This base holds a 130 kg welding robot on the floor, amid spatter; 300 are needed a year. From the robot's vertical axis at floor level, x forward, four M16 anchors stand at x −138 and 102, y ±112.5. At 240 mm height a gear unit sits on a Ø96 spigot, an 8 mm pin at x 63 and six M12 screws on Ø126, driven from below; it drains grease at x −70. Four cables come down its Ø45 centre and need about 0.85 m of loose loop inside. The tube that lines this centre ends in a Ø64 flange, 3 mm thick, under the spigot, which is 4 mm deep. A 182 × 126 mm connector plate, centred 141 mm up at x −126, has six M4 screws on 168 × 112 mm. At the 240 mm level a stop pin's Ø22 collar, 6 mm high, slides 16.5 mm either way at x 137, under a plate with M5 screws at x 124 and 150, y ±27; a zero pointer has M4 screws at x −86 and −70, y −89. An M6 earth screw enters the deck from below at x −31.5, y −54.6. Tilt reaches 1,500 N m and twist 1,200 N m.

The base must be hollow for the cable loop, open below for the M12 screws and open behind for the connectors. Cast iron, poured in sand round one core, gives that in one piece and then needs milling only from below, above and behind.

The walls are about 10 mm. Even if two side walls, each 150 mm long, carried the tilt alone, they would see about 20 MPa. The deck is 18 mm thick under the M12 heads. The spigot's seat is 7.5 mm deep, which leaves 0.5 mm free under the spigot and the tube's flange. They fill 7 mm, and in a seat of just that depth a flange slightly too thick would hold the gear unit off its face. The rear box is cored to leave 14 mm at the connector face, round an opening 148 mm wide.

The foot measures 302 × 266 mm. Tilt to one side pulls two anchors with 1,500 / (2 × 0.225) = 3.3 kN each, and 18.5 mm of iron stays under each spot face. A lug in front carries the stop, with a milled track 6.2 mm deep for the collar. A cross-drilled port leads the old grease out at the rear.

The model, in CadQuery:

```python
"""Pedestal."""

import math
import cadquery as cq

STOCK = 3  # on the machined faces of castings
DRAFT = 1.2  # the small blends where bosses and lugs meet a wall are drawn sharp
LEAD = 0.5  # lead-in chamfer of seats and spigots
PITCH = {2.5: 0.45, 3: 0.5, 4: 0.7, 5: 0.8, 6: 1, 8: 1.25, 10: 1.5, 12: 1.75}
TAP_DRILL = {2.5: 2.05, 3: 2.5, 4: 3.3, 5: 4.2, 6: 5, 8: 6.8, 10: 8.5, 12: 10.2}
CLEAR = {2.5: 2.9, 3: 3.4, 4: 4.5, 5: 5.5, 6: 6.6, 8: 9, 10: 11, 12: 13.5, 16: 18}
DRILL_POINT = 0.3  # length of a 118 degree point, in diameters


def polar(radius, angle, centre=(0, 0)):
    return (centre[0] + radius * math.cos(math.radians(angle)), centre[1] + radius * math.sin(math.radians(angle)))


def ring(count, circle, start=0, centre=(0, 0)):
    return [polar(circle / 2, start + k * 360 / count, centre) for k in range(count)]


def grid(first, second):
    return [(a, b) for a in first for b in second]


def rectangle(a0, b0, a1, b1):
    return [(a0, b0), (a1, b0), (a1, b1), (a0, b1)]


def both_sides(half):
    """An outline from its half on one side of the first axis."""
    return [*half, *((c[0], -c[1], *c[2:]) for c in reversed(half) if c[1])]


def section(plane, corners, offset=0, radius=0):
    """A flat outline through corners (a, b) or (a, b, radius)."""
    place = cq.Plane.named(plane)
    points = [place.toWorldCoords((c[0], c[1], offset)) for c in corners]
    face = cq.Face.makeFromWires(cq.Wire.makePolygon(points, close=True))
    for c, point in zip(corners, points):
        r = c[2] if len(c) > 2 else radius
        if r:
            corner = min(face.Vertices(), key=lambda v: (v.Center() - point).Length)
            face = face.fillet2D(r, [corner])
    return face.outerWire()


def loft(sections, ruled=False):
    return cq.Workplane(obj=cq.Solid.makeLoft(sections, ruled))


def prism(corners, start, end):
    return cq.Workplane("XY", origin=(0, 0, start)).polyline(corners).close().extrude(end - start)


def drafted(corners, near, far, radius=0):
    """An outline on the parting plane through the origin, drawn to both sides with draft."""
    parting = section("XZ", corners, 0, radius)
    halves = []
    for end in (near, far):
        inset = abs(end) * math.tan(math.radians(DRAFT))
        outer = parting.offset2D(-inset, "intersection")[0].moved(cq.Location((0, end, 0)))
        halves.append(loft([parting, outer]))
    return halves[0].union(halves[1])


def envelope(x0, z0, x1, z1, reach=150):
    """A box about the parting y = 0 whose walls have draft; it trims stock and core prints."""
    return drafted(rectangle(x0, z0, x1, z1), -reach, reach)


def holes(work, d, spots, depth, kind="drill"):
    """Drilled holes. kind: "drill" ends in a point, "ream" a dowel hole, "tap" a thread."""
    drill = {"tap": TAP_DRILL.get(d), "ream": d - 0.2}.get(kind, d)
    drill_depth = depth + {"tap": 2.5 * PITCH.get(d, 0), "ream": 1}.get(kind, 0)
    profile = [(0, 0), (d / 2, 0), (d / 2, -depth)]
    if drill != d:
        profile += [(drill / 2, -depth), (drill / 2, -drill_depth)]
    profile.append((0, -drill_depth - DRILL_POINT * drill))
    tool = cq.Workplane("XZ").polyline(profile).close().revolve(360, (0, 0, 0), (0, 1, 0)).val()
    return work.pushPoints(spots).eachpoint(lambda spot: tool.moved(spot), useLocalCoordinates=True)


PEDESTAL_TOP, PEDESTAL_DECK, PEDESTAL_BACK = 240, 222, -126
FOOT_CROWN, FOOT_EDGE, FOOT_RELIEF = 22.5, 14.5, 3.5
FOOT_PLAN = [(139, 0), (137, 96), (136, 119), (122, 133), (70, 133), (62, 126), (-72, 126), (-80, 133), (-147, 133), (-160, 120), (-163, 0)]
ANCHORS = grid((-138, 102), (-112.5, 112.5))
WALL_LEVELS = (FOOT_EDGE - 2, PEDESTAL_TOP - 6, PEDESTAL_TOP + 6)
WALL_FOOT = [(135, 0), (133.5, 58, 12), (80, 112, 30), (-58, 112, 20), (-112, 94, 8), (-114, 0)]
WALL_HEAD = [(118, 0), (116.6, 48, 12), (64, 104, 30), (-58, 106, 20), (-98, 99, 8), (-100, 0)]
WALL_CROWN = [(110, 0), (108.7, 44, 10), (60, 96, 26), (-58, 99, 20), (-97, 94, 8), (-99, 0)]
COVE = [(17.5, 7), (21.5, 2.8), (26, 0.6), (33, -0.6)]  # from the foot into the wall: height and flare
ROOM_FOOT = [(129, 0), (127.5, 57, 10), (80, 105, 22), (-56, 104, 14), (-106, 85, 8), (-108, 0)]
ROOM_HEAD = [(109, 0), (107.6, 45, 10), (61, 95, 22), (-56, 97, 14), (-90, 89, 8), (-92, 0)]
BOX_PROFILE = [(-40, 60), (-114, 60), (-124, 70), (-133, 104), (-125, 215), (-109, 228), (-40, 228)]
BOX_PLAN = [(-30, 0), (-30, 106), (-58, 108), (-140, 96), (-140, 0)]
BOX_PAD = rectangle(PEDESTAL_BACK - 4.5, 76, -100, 206)
BOX_WINDOW = rectangle(-74, 93, 74, 189)
BOX_ROOM, BOX_ROOM_HALF = [(-60, 66), (-95, 66), (-112, 81, 8), (-112, 206, 8), (-102, 215, 8), (-60, 215)], 86  # the box is cored to an even wall
LUG_PROFILE = [(114, 148), (124, 168), (134, 196), (159, 224), (159, 250), (104, 250), (114, 225)]
LUG_HALF = 36
PLATE_SCREWS = grid((85, 197), (-84, 0, 84))
STOP_SCREWS = grid((124, 150), (-27, 27))
STOP_PIN, ZERO_PITCH, J1_ZERO = (137, -12), 16, (-78, -89)
PIN_TRAVEL = 16.5
PIN_PLAY = 0.2
PIN_COLLAR, PIN_FLOOR = 22, PEDESTAL_TOP - 6 - PIN_PLAY
FIXTURE_HOLES = grid((-113, 77), (-122, 122))  # 8 H7, for the pins that locate the foot on the mill and on the floor
J1_SPIGOT, J1_CARRIER_BOLTS = 96, ring(6, 126, 30)
J1_CARRIER_DOWEL = (63, 0)
J1_DRAIN = (-70, 0)
DRAIN_Z = 232.5
DRAIN_FACE = -98
CABLE_WAY = 48
EARTH_SPOT = polar(63, 240)


def wall_section(z, flare):
    share, spread = (z - WALL_LEVELS[0]) / (WALL_LEVELS[1] - WALL_LEVELS[0]), 1 + flare / WALL_FOOT[2][1]
    return section("XY", both_sides([[spread * (a + share * (b - a)) for a, b in zip(low, high)] for low, high in zip(WALL_FOOT, WALL_HEAD)]), z)


def pedestal_skin():
    cove = loft([wall_section(*level) for level in COVE]).intersect(prism(both_sides(FOOT_PLAN), 0, 40))
    box = drafted(BOX_PROFILE, -115, 115).intersect(prism(both_sides(BOX_PLAN), 0, PEDESTAL_TOP))
    wall = loft([section("XY", both_sides(plan), z) for plan, z in zip((WALL_FOOT, WALL_HEAD, WALL_CROWN), WALL_LEVELS)], ruled=True)

    foot = prism(both_sides(FOOT_PLAN), -10, 30).intersect(envelope(-200, -5, 200, FOOT_CROWN))
    for way in (-1, 1):
        inner = section("XZ", [(-58, FOOT_EDGE + 5), (52, FOOT_EDGE + 5), (58, 30), (-64, 30)], way * 113)
        outer = section("XZ", [(-74, FOOT_EDGE - 5), (64, FOOT_EDGE - 5), (78, 30), (-88, 30)], way * 140)
        foot = foot.cut(loft([inner, outer]))

    return (
        foot.union(wall)
        .union(cove)
        .union(drafted(LUG_PROFILE, -LUG_HALF, LUG_HALF))
        .union(drafted(BOX_PAD, -92, 92))
        .union(drafted(rectangle(J1_ZERO[0] - 19, 214, J1_ZERO[0] + 19, PEDESTAL_TOP + 10), -105, 1, 3))
        .union(box)
        .intersect(envelope(-200, -9, 200, PEDESTAL_TOP + 4.5))
    )


def pedestal_core():
    room = loft([section("XY", both_sides(ROOM_FOOT), -50), section("XY", both_sides(ROOM_HEAD), PEDESTAL_DECK - STOCK)], ruled=True)
    cable_way = cq.Workplane("XY", origin=(0, 0, PEDESTAL_DECK - 10)).circle(CABLE_WAY / 2).extrude(PEDESTAL_TOP - PEDESTAL_DECK + 60)
    return (
        room.union(cable_way)
        .union(drafted(BOX_ROOM, -BOX_ROOM_HALF, BOX_ROOM_HALF))
        .union(drafted(rectangle(-180, BOX_WINDOW[0][1], -60, BOX_WINDOW[2][1]), BOX_WINDOW[0][0], BOX_WINDOW[2][0]))
    )


part = pedestal_skin().cut(pedestal_core())

# foot pads and their reliefs
part = part.cut(prism(rectangle(-170, -140, 145, 140), 0, -STOCK - 3))
part = part.cut(prism(rectangle(100, -40, 156, 40), 0, FOOT_RELIEF).edges("|Z").fillet(11))
for way in (-1, 1):
    part = part.cut(prism(rectangle(-74, way * 88, 66, way * 150), 0, FOOT_RELIEF).edges("|Z").fillet(11))

# carrier bolt and earth seats, anchor holes, locating holes
under = cq.Workplane("XY")
part = part.cut(under.workplane(offset=PEDESTAL_DECK - 5).pushPoints([*J1_CARRIER_BOLTS, EARTH_SPOT]).circle(22 / 2).extrude(5))
part = part.cut(under.pushPoints(ANCHORS).circle(CLEAR[16] / 2).extrude(FOOT_CROWN + 1))
part = part.cut(under.pushPoints(FIXTURE_HOLES).circle(8 / 2).extrude(FOOT_CROWN + 1))

# reducer face and spigot seat
part = part.cut(prism(rectangle(-110, -115, 168, 115), PEDESTAL_TOP, PEDESTAL_TOP + STOCK + 3))
seat_floor = PEDESTAL_TOP - 7.5  # 0.5 free under the cable tube's flange
spigot_seat = (
    cq.Workplane("XZ")
    .polyline([
        (0, seat_floor),
        (J1_SPIGOT / 2, seat_floor),
        (J1_SPIGOT / 2, PEDESTAL_TOP - LEAD),
        (J1_SPIGOT / 2 + LEAD, PEDESTAL_TOP),
        (0, PEDESTAL_TOP),
    ])
    .close()
    .revolve(360, (0, 0, 0), (0, 1, 0))
)
part = part.cut(spigot_seat)

# carrier bolt holes, earth thread, dowel hole, drain, stop plate and zero plate threads
top = cq.Workplane("XY", origin=(0, 0, PEDESTAL_TOP))
part = part.cut(holes(top, CLEAR[12], J1_CARRIER_BOLTS, 20))
part = part.cut(holes(top, 6, [EARTH_SPOT], PEDESTAL_TOP - PEDESTAL_DECK + 2, "tap"))
part = part.cut(holes(top, 8, [J1_CARRIER_DOWEL], 20 / 2 + 1, "ream"))
part = part.cut(holes(top, 6, [J1_DRAIN], PEDESTAL_TOP - DRAIN_Z + 3))
part = part.cut(holes(top, 5, STOP_SCREWS, 11.5, "tap"))
part = part.cut(holes(top, 4, [(J1_ZERO[0] + way * ZERO_PITCH / 2, J1_ZERO[1]) for way in (-1, 1)], 8, "tap"))

# stop pin track
track_half = PIN_COLLAR / 2 + PIN_PLAY
track = rectangle(STOP_PIN[0] - track_half, -PIN_TRAVEL - track_half, STOP_PIN[0] + track_half, PIN_TRAVEL + track_half)
part = part.cut(prism(track, PIN_FLOOR, PEDESTAL_TOP).edges("|Z").fillet(7.5))

# anchor seats
part = part.cut(cq.Workplane("XY", origin=(0, 0, FOOT_CROWN + 10)).pushPoints(ANCHORS).circle(30 / 2).extrude(-14))

# connector face and its plate threads
rear = cq.Workplane("ZY", origin=(PEDESTAL_BACK, 0, 0))
part = part.cut(rear.polyline(rectangle(62, -115, 225, 115)).close().extrude(9))
part = part.cut(holes(rear, 4, PLATE_SCREWS, 9, "tap"))

# drain plug seat, drain way and drain port
drain = cq.Workplane("ZY", origin=(DRAIN_FACE, 0, DRAIN_Z))
part = part.cut(drain.circle(13 / 2).extrude(16))
part = part.cut(holes(drain, TAP_DRILL[6], [(0, 0)], J1_DRAIN[0] - DRAIN_FACE - 1))
part = part.cut(holes(drain, 6, [(0, 0)], 12, "tap"))

result = part
```
